A below-knee prosthesis is held on by suction inside a rigid printed frame. Design the lining between frame and limb, one per wearer, 300 a year.

- Datum: the frame's base. Its cavity has a floor at 39 mm with a 10 mm edge radius. The frame's wall is 7 mm thick up to 75 mm and thins to 4.5 at 135. The brim runs from 175 mm at the back to 266 at the side wings, which lean inward; the lining has to pass them on its way in.
- The limb comes as a scan. Its end is a dome from 88 mm down to 43.
- The lining must be airtight and soften the frame's hard edge at the skin.
- A metal valve seat, 18 across and 6.5 long, is bonded in from outside, 52 mm up, and needs an air path to the cavity.
- Two 7 mm pegs enter at 64 mm, reach 3 mm past the frame's wall and must not open the cavity.
- Air must not creep up between frame and lining from these openings.
- Rubber-like materials can't be printed here.

Each lining fits one limb, so it is printed from the scan in PA12 powder, without a mould; vapour smoothing shuts the pores. Nylon is stiff, so the wall is only 1.5 mm. Bending stiffness goes with the cube: 1,700 MPa × 1.5³ is about that of soft polyethylene 3 mm thick, 200 MPa × 3³. The wings can then be pressed together to pass the frame's.

Beyond the brim the wall swells to a rounded 3.5 mm lip, which stands 6 mm past the hard edge.

The limb's end is rounder than the frame's floor, so the lower end is double-walled. A 20 mm post carries the dome, a boss holds the valve seat with a 5 mm airway, and the pegs end short of the cavity. Four 10 mm holes let the powder out. A rib, 0.3 mm high and 109 mm up, is bedded in sealant and stops air between the shells.

The model, in CadQuery:

```python
"""Inner socket: the lining. "The skin" is the frame's outside, from which all depths count inward; bearings run in degrees from the front toward the outer side."""

import math
import cadquery as cq

SOCKET_ROWS = [  # z, reach to the rear, front, inner side and outer side, fullness (2 is an ellipse)
    (0, 28, 28, 28, 28, 7),
    (25, 32, 33, 33, 32, 4.1),
    (50, 37, 39, 38.5, 37, 3),
    (80, 43, 46, 44, 43, 2.4),
    (110, 48, 51, 47, 48, 2.2),
    (135, 51, 54, 46, 51, 2),
    (160, 55, 57, 46, 55, 2.1),
    (185, 62, 59, 51, 58, 2.2),
    (210, 71, 58, 54, 60, 2.4),
    (235, 76, 56, 53, 60, 2.8),
    (275, 78, 55, 48, 57, 3.1),
]
RECTIFICATIONS = [  # bearing, z, spread round and along, raised (+) or pressed in (-)
    (215, 198, 21, 22, 11.5),  # inner hamstring
    (149, 187, 20, 22, 3),  # outer hamstring
    (180, 156, 25, 17, -3),  # back of the knee
    (0, 95, 14, 45, 1),  # shin crest
    (115, 136, 16, 16, 1.5),  # head of the fibula
    (330, 146, 45, 15, -1.5),  # flare of the tibia
    (322, 137, 42, 7, -0.9),  # and the crease under it
    (281, 253, 33, 18, -4),  # wedge above the condyle
]
BRIM = [  # bearing, z: kneecap notch, outer wing, low rear edge, inner wing
    (0, 193), (22, 195), (41, 213), (56, 244), (79, 262), (105, 266), (124, 254), (130, 225), (136, 195), (153, 176),
    (180, 175), (208, 175), (223, 189), (227, 217), (232, 242), (254, 253), (284, 255), (311, 247), (325, 221), (337, 200),
]
RING_POINTS = 56
LEVEL_RINGS = range(10, 119, 6)
RISING_RINGS, RING_BOW = 14, 25
OUTER_WALL = 4.5
THICK_WALL, THICK_Z = 7, (75, 135)  # the wall round port and studs, and where it thins
INNER_WALL = 1.5  # in nylon as pliant as the usual 3 mm of polyethylene: it springs past the wings
NEST_GAP = 0.5
SEAL_RIB_Z, SEAL_RIB_H = (106, 112), 0.3  # round the inner socket: bedded in sealant, it shuts the gap between the shells above port, studs and the screws in the frame's floor
LIP_H, LIP_T, LIP_FLARE = 6, 3.5, 2  # the inner socket beyond the rigid brim
FLOOR_Z, FLOOR_EDGE = 39, 10
LIMB_END_Z, LIMB_DOME_Z = 43, 88
HOLLOW_FROM, POST_D = 24, 20  # from so many degrees down its dome, the inner socket's end is double-walled, on a post
POWDER_HOLE, POWDER_PITCH = 10, 22
PORT = (297, 52, 285)
STUDS = [(252, 64, 260), (314, 64, 310)]
DROOP = 10  # their axes point this far down
PAD_DEPTH = 7  # the valve's seat under the skin
PAD_D, PAD_L, AIRWAY_BOSS_D = 22, 8, 9  # the boss in the inner socket's double wall
VALVE_INSERT_D, VALVE_INSERT_L, VALVE_INSERT_PLAY = 18, 6.5, 0.3  # a spool, bonded into the boss through the port
AIRWAY_D, AIRWAY_L = 5, 18  # from the valve into the cavity's side
STUD_SEAT_DEPTH = 3
STUD_D, STUD_L, STUD_PLAY = 7, 7, 0.3  # a peg, bonded through the outer socket and the inner one's outer wall


def sin(degrees):
    return math.sin(math.radians(degrees))


def cos(degrees):
    return math.cos(math.radians(degrees))


def ease(t):
    t = min(max(t, 0), 1)
    return t * t * (3 - 2 * t)


def row_at(rows, at):
    """The sizes between two rows, on a smooth curve through all rows."""
    k = min(max(sum(row[0] <= at for row in rows) - 1, 0), len(rows) - 2)
    before, a, b, after = rows[max(k - 1, 0)], rows[k], rows[k + 1], rows[min(k + 2, len(rows) - 1)]
    step = b[0] - a[0]
    t = (at - a[0]) / step
    return [
        a[i] + (b[i] - a[i]) * t * t * (3 - 2 * t)
        + step * t * (1 - t) * ((1 - t) * (b[i] - before[i]) / (b[0] - before[0]) - t * (after[i] - a[i]) / (after[0] - a[0]))
        for i in range(1, len(a))
    ]


def skin_reach(bearing, z, fullness=None):
    rear, front, inner, outer, n = row_at(SOCKET_ROWS, z)
    n = min(n, fullness or n)
    c, s = cos(bearing), sin(bearing)
    reach = (abs(c / (front if c > 0 else rear)) ** n + abs(s / (outer if s > 0 else inner)) ** n) ** (-1 / n)
    for at, height, round_, along, raised in RECTIFICATIONS:
        reach += raised * math.exp(-(((bearing - at + 180) % 360 - 180) / round_) ** 2 - ((z - height) / along) ** 2)
    return reach


def under_skin(bearing, z, depth=0, fullness=None, share=1):
    """The point that lies depth under the socket's skin."""
    reach = skin_reach(bearing, z, fullness)
    up = skin_reach(bearing, z + 0.5, fullness) - skin_reach(bearing, z - 0.5, fullness)
    round_ = (skin_reach(bearing + 0.5, z, fullness) - skin_reach(bearing - 0.5, z, fullness)) / math.radians(reach)
    reach = (reach - depth * math.hypot(1, up, round_)) * share
    return cq.Vector(reach * cos(bearing), reach * sin(bearing), z)


def trim_line(beyond):
    """(bearing, z) at even steps along the brim, or along a line that far beyond it."""
    points = [cq.Vector(bearing, z, 0) for bearing, z in [*BRIM, (360, BRIM[0][1])]]
    line = cq.Edge.makeSpline(points, tangents=[cq.Vector(1, 0, 0), cq.Vector(1, 0, 0)], scale=False)
    steps = [k / RING_POINTS for k in range(RING_POINTS)]
    spots = [(line.positionAt(step), line.tangentAt(step)) for step in steps]
    return [(spot.x - way.y * beyond, spot.y + way.x * beyond) for spot, way in spots]


def outer_wall(z):
    return THICK_WALL + (OUTER_WALL - THICK_WALL) * ease((z - THICK_Z[0]) / (THICK_Z[1] - THICK_Z[0]))


def level_ring(z, depth, **shape):
    return [under_skin(360 * k / RING_POINTS, z, depth, **shape) for k in range(RING_POINTS)]


def wall_rings(start, depth):
    """Level rings from start upward, then rings that rise by degrees to the brim; depth gives for each z how far under the skin."""
    rings = [level_ring(z, depth(z)) for z in (start, *(z for z in LEVEL_RINGS if z > start + 3))]
    for step in range(1, RISING_RINGS + 1):
        t = step / RISING_RINGS
        spots = [(360 * k / RING_POINTS * (1 - t) + bearing * t, LEVEL_RINGS[-1] * (1 - t) + z * t) for k, (bearing, z) in enumerate(trim_line(-OUTER_WALL / 2 - RING_BOW * (1 - t)))]
        rings.append([under_skin(bearing, z, depth(z)) for bearing, z in spots])
    return rings


def edge_rings(z, radius, depth):
    """The rounded edge from a flat floor at z into the wall."""
    return [level_ring(z + radius * (1 - cos(a)), depth(z + radius) + radius * (1 - sin(a))) for a in range(0, 91, 18)]


def brim_rings(section):
    """Rings along the brim through a section of (beyond the trim line, under the skin)."""
    return [[under_skin(bearing, z, depth) for bearing, z in trim_line(beyond)] for beyond, depth in section]


def ring_wire(ring):
    return cq.Wire.assembleEdges([cq.Edge.makeSpline(ring, periodic=True, parameters=list(range(RING_POINTS + 1)))])


def band_faces(wires):
    """The faces through a band of rings, open at both ends."""
    if len(wires) == 2:
        return cq.Face.makeRuledSurface(*wires).Faces()
    # an end cap has the ring as its only edge
    return [face for face in cq.Solid.makeLoft(wires).Faces() if len(face.Edges()) > 1]


def lofted(*bands):
    """A solid whose faces are lofted through each band of rings in turn, with a flat face at each end."""
    wires = [[ring_wire(ring) for ring in band] for band in bands]
    faces = [face for band in wires for face in band_faces(band)]
    ends = [cq.Face.makeFromWires(wire) for wire in (wires[0][0], wires[-1][-1])]
    return cq.Solid.makeSolid(cq.Shell.makeShell([ends[0], *faces, ends[1]]))


def seat(spot, depth):
    """The workplane of a port or stud, depth under the skin, facing outward."""
    bearing, z, facing = spot
    way = cq.Vector(cos(facing) * cos(DROOP), sin(facing) * cos(DROOP), -sin(DROOP))
    origin = under_skin(bearing, z) - way * depth
    return cq.Workplane(cq.Plane(origin, cq.Vector(-sin(facing), cos(facing), 0), way))


LIP_TIP = (LIP_H, OUTER_WALL + NEST_GAP - LIP_FLARE + LIP_T / 2)


def outside(z):
    """How far the inner socket's outside lies under the skin."""
    return outer_wall(z) + NEST_GAP


def inside(z):
    return outside(z) + INNER_WALL


def dome_rings(angles, end_z, depth):
    """Rings down the dome under the limb's end."""
    spots = [(LIMB_DOME_Z - (LIMB_DOME_Z - end_z) * sin(a), cos(a)) for a in angles]
    return [level_ring(z, depth(z), fullness=2 + share**4 / 2, share=share) for z, share in spots]


def lining_bands():
    """The inner socket's bands of rings: up its outside to the tip of the lip, and from there down its inside."""
    r, root, depth = LIP_T / 2, -OUTER_WALL / 2, OUTER_WALL + NEST_GAP
    lip = [(root + (LIP_H - r - root) * k / 4, depth - LIP_FLARE * ease(k / 4), INNER_WALL + (LIP_T - INNER_WALL) * ease(k / 4)) for k in range(5)]
    bead = [(LIP_TIP[0] - r + r * sin(a), LIP_TIP[1] - r * cos(a)) for a in range(0, 181, 30)]
    rib = [(SEAL_RIB_Z[0] + (SEAL_RIB_Z[1] - SEAL_RIB_Z[0]) * a / 180, SEAL_RIB_H * sin(a)) for a in range(0, 181, 30)]
    start = FLOOR_Z + FLOOR_EDGE
    return [
        edge_rings(FLOOR_Z, FLOOR_EDGE, outside),
        [level_ring(z, outside(z)) for z in (start, *(z for z in LEVEL_RINGS if start + 3 < z <= SEAL_RIB_Z[0]))],
        [level_ring(z, outside(z) - raised) for z, raised in rib],
        wall_rings(SEAL_RIB_Z[1], outside),
        brim_rings([(beyond, under) for beyond, under, _ in lip]),
        brim_rings(bead[:4]),
        brim_rings(bead[3:]),
        brim_rings([(beyond, under + wall) for beyond, under, wall in lip[::-1]]),
        wall_rings(LIMB_DOME_Z, inside)[::-1],
        dome_rings(range(0, 90, 8), LIMB_END_Z, inside),
    ]


def lining_hollow():
    """The room between the dome and the wall that stands in the outer socket, less the post and the valve's boss."""
    dome = dome_rings(range(HOLLOW_FROM, 90, 8), LIMB_END_Z - INNER_WALL, outside)
    low, high = FLOOR_Z + FLOOR_EDGE, dome[0][0].z
    wall = [level_ring(z, inside(z)) for z in (low + (high - low) * k / 3 for k in range(4))]
    room = lofted(edge_rings(FLOOR_Z + INNER_WALL, FLOOR_EDGE - INNER_WALL, inside), wall, [wall[-1], dome[0]], dome)
    return (
        cq.Workplane(obj=room)
        .cut(cq.Workplane().circle(POST_D / 2).extrude(LIMB_DOME_Z))
        .cut(seat(PORT, PAD_DEPTH).circle(PAD_D / 2).extrude(-PAD_L))
        .cut(seat(PORT, PAD_DEPTH).circle(AIRWAY_BOSS_D / 2).extrude(-(AIRWAY_L + VALVE_INSERT_L)))
    )


hollow = lining_hollow()
powder_holes = (
    cq.Workplane(origin=(0, 0, FLOOR_Z))
    .rarray(POWDER_PITCH, POWDER_PITCH, 2, 2)
    .circle(POWDER_HOLE / 2)
    .extrude(3 * INNER_WALL / 2, both=True)
)
socket = (
    cq.Workplane(obj=lofted(*lining_bands()))
    .cut(hollow)
    .cut(powder_holes)
    .cut(
        seat(PORT, PAD_DEPTH + VALVE_INSERT_L)
        .circle((VALVE_INSERT_D + VALVE_INSERT_PLAY) / 2)
        .extrude(PAD_DEPTH + VALVE_INSERT_L)
    )
    .cut(seat(PORT, PAD_DEPTH + VALVE_INSERT_L).circle(AIRWAY_D / 2).extrude(-AIRWAY_L))
)
for stud in STUDS:
    socket = socket.cut(seat(stud, STUD_SEAT_DEPTH).circle((STUD_D + STUD_PLAY) / 2).extrude(-(STUD_L + STUD_PLAY)))

result = socket
```
